On each side of a robot's front runs an upright slot, through which the brackets of its two sliding doors travel one beside the other. Fill the space between the brackets, so that no 5 mm probe gets in and neither bracket rubs.

Measured outward from the robot's middle, the brackets lie at 181 to 183 mm and 191 to 193 mm. The slot is open from 180 to 198 mm, and a second, separate bar fills 194 to 197 mm of it. The slot runs from 324 to 892 mm above the floor. Your part should lie flush with the panel's face beside the slot. It can be held only near its ends, by level M3 screws that run sideways, 10 mm behind that face, at heights of 331 and 885 mm. A guest's finger may press on the face with 20 N.

The same part should serve left and right, which makes 6,000 a year. It is seen, and should look black.

With 1 mm of air to each bracket, the bar fills 184 to 190 mm: it is 6 mm thick. The slits that remain for the brackets, 180 to 184 mm and 190 to 194 mm, are 4 mm wide, narrower than the probe.

A plain flat bar does this, so I saw it from 6061-T6, drill two holes in a jig and powder coat it black. No tool is needed for 6,000 a year.

It is 567 mm long, 0.5 mm short of the slot at each end, and 14 mm deep. The depth makes it stiff toward the finger: 20 N in the middle of the 554 mm between the screws bends it by about 0.75 mm. Sideways it is much softer, and about 5 N uses up the 1 mm of air, so a wedged finger has to be tested.

The 3.4 mm holes go straight through and the bar is symmetrical about its middle plane, so one part fits both sides.

CAD program (CadQuery, mm):

```python
"""Inner slot bar.

x = 0 is the bar's own middle, which stands 187 mm out from the robot's middle.
y = 0 is the robot's middle, with its front toward -y, and z = 0 is the floor.
"""

import cadquery as cq

SEAM = 0.5
SHOULDER_Y = -186
SLOT_LOW = 324
SLOT_HIGH = 892
SLOT_BARS = {"inner": 6, "outer": 3}
SLOT_BAR_DEEP = 14
SLOT_SCREWS = [(SHOULDER_Y + 10, z) for z in (SLOT_LOW + 7, SLOT_HIGH - 7)]
CLEAR = {2.9: 3.4, 3: 3.4, 3.5: 4.2, 4: 4.5, 5: 5.5, 6: 6.6, 8: 9}  # ISO 273, medium; 2.9 and 3.5 are tapping screws, outside that standard

SLOT_BAR_Z = (SLOT_LOW + SEAM, SLOT_HIGH - SEAM)
which = "inner"

half = SLOT_BARS[which] / 2
bar = (
    cq.Workplane("XY", origin=(-half, SHOULDER_Y, SLOT_BAR_Z[0]))
    .box(2 * half, SLOT_BAR_DEEP, SLOT_BAR_Z[1] - SLOT_BAR_Z[0], centered=False)
)
screws = cq.Workplane("YZ").pushPoints(SLOT_SCREWS).circle(CLEAR[3] / 2).extrude(10, both=True)

result = bar.cut(screws)
```
